A massage robot swings soft strands from its crown, and this is the lower half of the gearbox that turns them; 20,000 a year. Origin on the rotor's axis at floor level, z up, mm. A motor, 15.5 mm round with flats 12 mm apart, edges rounded to 0.7 mm and a 4 mm boss, hangs shaft up at (-36, -8.2), its face at z 57.4. Three gears of 18 mm diameter turn on 1.5 mm pins at (-29.8, 0.7), (-19.2, 3.2) and (-10.4, -3.2), their undersides at z 58.9, 61.3 and 63.7; tooth loads reach 2.4 N. The rotor stands on a 2 mm pivot with its shoulder at z 63.6. A lid meets the case at z 65.3, and 2 mm screws go up through both at (9.5, ±9.5) and (-26, ±16.3). Below, a weight sweeps 11.5 mm round the axis up to z 54.8, and from x -15 a circuit board, top at z 58.2, leaves a slot 29.2 mm wide.

The gears climb like stairs toward the crown, so the tray's floor steps up with them, from z 57.4 to 62.2. That brings the upper floor close under the rotor, whose pivot then needs no boss. The three pins all stand on the lower floor, in bosses that rise up to 4.9 mm above it; the tallest is joined to the step's wall. At 27.8 mm wide the tray passes through the board's slot, and its floor stays 2.6 mm above the swinging weight.

I mould it in ABS with 1.2 mm walls, rounded inside and out where they meet the floor; the upright corners stay sharp, but for the two at the step. The pins push into blind seats with 2.2 to 2.8 mm of grip, and each boss ends 0.2 mm under its gear. For the pivot there is a plain 2.2 mm hole in the upper floor.

The motor sits in a sleeve 7 mm deep, shaped to its flats so that it can't turn. The draft thins the sleeve's wall to 1.0 mm at the mouth. With 0.13 mm of play at the mouth there is room for cement, which saves screws. Four ears, 1 mm thick at the rim, take the screws.

The model, in build123d:

```python
"""Rotor case."""

import math
from build123d import *

DRAFT = 0.6
INSIDE_R, OUTSIDE_R = 0.6, 1.8  # inner and outer radius where walls and floor meet
CLEAR = 2.3
LEVEL = 2.4
END_PLAY = 0.2
MESH = 10.88
PIN_D = 1.5
PIN_GRIP = 2.8
PIN_BOSS_D = 3.32
PIN_PRESS = 0.01


def polar(r, degrees, centre=(0, 0)):
    return centre[0] + r * math.cos(math.radians(degrees)), centre[1] + r * math.sin(math.radians(degrees))


def bearing_of(a, b):
    return math.degrees(math.atan2(b[1] - a[1], b[0] - a[0]))


def between(a, b, reach, hand=1):
    """The place that lies `reach` from both a and b: where a gear meshes with two others."""
    return polar(reach, bearing_of(a, b) + hand * math.degrees(math.acos(math.dist(a, b) / 2 / reach)), a)


CASE_WALL = 1.2
SMALL_D = 15.5
SMALL_FLATS = 12
SMALL_BOSS_D = 4.0
ROTOR_MOTOR, ROTOR_ZIGZAG = (-36, -8.2), 3.2
THIRD = (-math.sqrt(MESH**2 - ROTOR_ZIGZAG**2), -ROTOR_ZIGZAG)
SECOND = (THIRD[0] - math.sqrt(MESH**2 - 4 * ROTOR_ZIGZAG**2), ROTOR_ZIGZAG)
FIRST = between(ROTOR_MOTOR, SECOND, MESH)
TRAY_FLOOR = 57.4
TRAY_STEP_X = -8.5
TRAY_STEP = 62.2
TRAY_RIM = 65.3
ROTOR_EAR_T = 1.0
SLEEVE_L = 7
SLEEVE_PLAY, SLEEVE_CORNER = 0.13, ((-50, -28.9), (-20, 0))
ROTOR_LEVELS = [58.9 + k * LEVEL for k in range(4)]
TRAY = [(10.8, -4.5), (10.8, 4.5), (4.5, 10.8), (-14, 13.9), (-29, 13.9), (-40.7, 7.2), (-40.7, -10.2), (-37.4, -13.9), (-5, -13.9), (4.5, -10.8)]
ROTOR_EARS = [(9.5, 9.5), (9.5, -9.5), (-26, 16.3), (-26, -16.3)]
ROTOR_PINS = [(FIRST, 56.2, 10), (SECOND, 58.4, 12), (THIRD, 60.2, 12)]
ROTOR_PIVOT_D = 2.6
UP = (Align.CENTER, Align.CENTER, Align.MIN)


def boss(at, d, root, tip, draft=1.0, mode=Mode.ADD):
    """A round boss or hole along z, d across at its tip and wider by the draft toward its root."""
    wide = d / 2 + abs(tip - root) * math.tan(math.radians(draft))
    with Locations((*at, min(root, tip))):
        if draft:
            Cone(*((wide, d / 2) if tip > root else (d / 2, wide)), abs(tip - root), align=UP, mode=mode)
        else:
            Cylinder(d / 2, abs(tip - root), align=UP, mode=mode)


def hole(at, d, mouth, end, lead=0.0):
    """A cored hole along z, with a lead-in at its mouth."""
    way = math.copysign(1, end - mouth)
    boss(at, d, mouth, end, 0, Mode.SUBTRACT)
    if lead:
        boss(at, d - 0.2, mouth, mouth + way * (lead + 0.1), 45, Mode.SUBTRACT)


def drafted(outline, root, tip, draft=DRAFT, mode=Mode.ADD, radius=0.0):
    """Extrudes an outline from the level root to the level tip, narrowing by the draft; the radius rounds the tip's edges."""
    with BuildPart() as upright:
        extrude(outline, amount=abs(tip - root), taper=draft)
        if radius:
            fillet(upright.faces().sort_by(Axis.Z)[-1].edges(), radius)
    solid = upright.part if tip > root else upright.part.mirror(Plane.XY)
    add(solid.translate((0, 0, root)), mode=mode)


def stepped(points, rim, step_x, floors, depth=0.0, span=None):
    """A rounded tray as one solid, `depth` inside its outer face: from the level rim down to two floors, before and beyond step_x."""
    edge, hollow, way = OUTSIDE_R - depth, INSIDE_R + depth, math.copysign(1, floors[0] - floors[1])
    floors = [z + depth for z in floors]
    step = [(step_x + way * (depth + (rim - z) * math.tan(math.radians(DRAFT))), z) for z in floors]
    with BuildPart() as tray:
        with BuildSketch(Plane.XZ) as side:
            Polygon((-60, rim), (-60, floors[0]), *step, (60, floors[1]), (60, rim), align=None)
            for x, z in step:
                fillet(side.vertices().sort_by_distance((x, z, 0))[0], edge + 0.1 if z == min(floors) else hollow)
        extrude(amount=60, both=True)
        drafted(contour(points, depth, span), rim, min(floors) - 1, mode=Mode.INTERSECT)
        across = tray.edges().filter_by(Axis.Y).filter_by_position(Axis.X, step_x - 3, step_x + 3)
        fillet([e for e in tray.edges() - across if e.bounding_box().max.Z < rim - 0.1], edge)
    return tray.part


def oblong(x, y, radius=0.0):
    with BuildSketch() as outline:
        with Locations((sum(x) / 2, sum(y) / 2)):
            Rectangle(abs(x[1] - x[0]), abs(y[1] - y[0]))
        if radius:
            fillet(outline.vertices(), radius)
    return outline.sketch


def contour(points, inset=0.0, x=None, radius=0.0):
    """A polygon, moved in by inset, cut down to the span x, its corners rounded."""
    with BuildSketch() as outline:
        Polygon(*points, align=None)
        if x:
            add(oblong(x, (-99, 99)), mode=Mode.INTERSECT)
        if inset:
            offset(amount=-inset, kind=Kind.INTERSECTION)
        if radius:
            fillet(outline.vertices(), radius)
    return outline.sketch


def turned(profile, mode=Mode.ADD):
    """Revolves the (radius, z) corners about z."""
    with BuildSketch(Plane.XZ) as section:
        Polygon(*profile, align=None)
    revolve(section.sketch, Axis.Z, mode=mode)


def pin_seat(at, mouth, floor):
    """A blind seat for a gear pin, under a tapered lead-in."""
    r, grip = (PIN_D - PIN_PRESS) / 2, min(PIN_GRIP, mouth - floor - 0.3)
    with BuildPart() as seat:
        turned([(0, floor), (r, floor), (r, floor + grip), (r + 0.15, mouth), (0, mouth)])
    add(seat.part.moved(Location(at)), mode=Mode.SUBTRACT)


def rotor_ears(bottom):
    for at in ROTOR_EARS:
        with BuildSketch(Plane.XY.offset(bottom)) as ear:
            root = (at[0], at[1] * 0.77) if at[0] < 0 else (at[0] * 0.7, at[1] * 0.7)
            with Locations(Pos((at[0] + root[0]) / 2, (at[1] + root[1]) / 2) * Rot(Z=bearing_of(root, at))):
                SlotCenterToCenter(math.dist(root, at), 4.8)
        extrude(ear.sketch, amount=ROTOR_EAR_T)


def can_outline(more=0.0):
    """The 030-size motor seen along its shaft."""
    with BuildSketch() as outline:
        Circle(SMALL_D / 2 + more)
        Rectangle(2 * SMALL_D, SMALL_FLATS + 2 * more, mode=Mode.INTERSECT)
    return outline.sketch


def rotor_tray(depth=0.0):
    return stepped(TRAY, TRAY_RIM, TRAY_STEP_X, (TRAY_FLOOR, TRAY_STEP), depth)


floor = TRAY_FLOOR + CASE_WALL
with BuildPart() as sleeve:
    drafted(can_outline(1.22), floor, TRAY_FLOOR - SLEEVE_L)
    drafted(can_outline(SLEEVE_PLAY), TRAY_FLOOR - SLEEVE_L, TRAY_FLOOR, mode=Mode.SUBTRACT, radius=INSIDE_R)
with BuildSketch() as corner:  # over the sleeve the wall's draft runs the other way
    add(contour(TRAY, -0.1))
    add(oblong(*SLEEVE_CORNER), mode=Mode.INTERSECT)
with BuildPart() as room:
    add(rotor_tray(CASE_WALL))
    for (at, *_), level in zip(ROTOR_PINS, ROTOR_LEVELS):
        boss(at, PIN_BOSS_D, TRAY_FLOOR, level - END_PLAY, 0.8, Mode.SUBTRACT)
with BuildPart() as case:
    add(rotor_tray())
    drafted(corner.sketch, TRAY_FLOOR, TRAY_RIM)
    rotor_ears(TRAY_RIM - ROTOR_EAR_T)
    add(room.part, mode=Mode.SUBTRACT)
    add(sleeve.part.moved(Location(ROTOR_MOTOR)))
    for (at, foot, _), level in zip(ROTOR_PINS, ROTOR_LEVELS):
        if foot - 1 < TRAY_FLOOR:
            boss(at, PIN_BOSS_D + 0.4, TRAY_FLOOR + 0.5, foot - 1)
        pin_seat(at, level - END_PLAY, foot)
    hole(ROTOR_MOTOR, SMALL_BOSS_D + 0.1, TRAY_FLOOR, floor, 0.3)
    hole((0, 0), ROTOR_PIVOT_D - 0.4, TRAY_STEP + CASE_WALL, TRAY_STEP, 0.2)
    for at in ROTOR_EARS:
        hole(at, CLEAR, TRAY_RIM, TRAY_RIM - ROTOR_EAR_T)

result = case.part
```
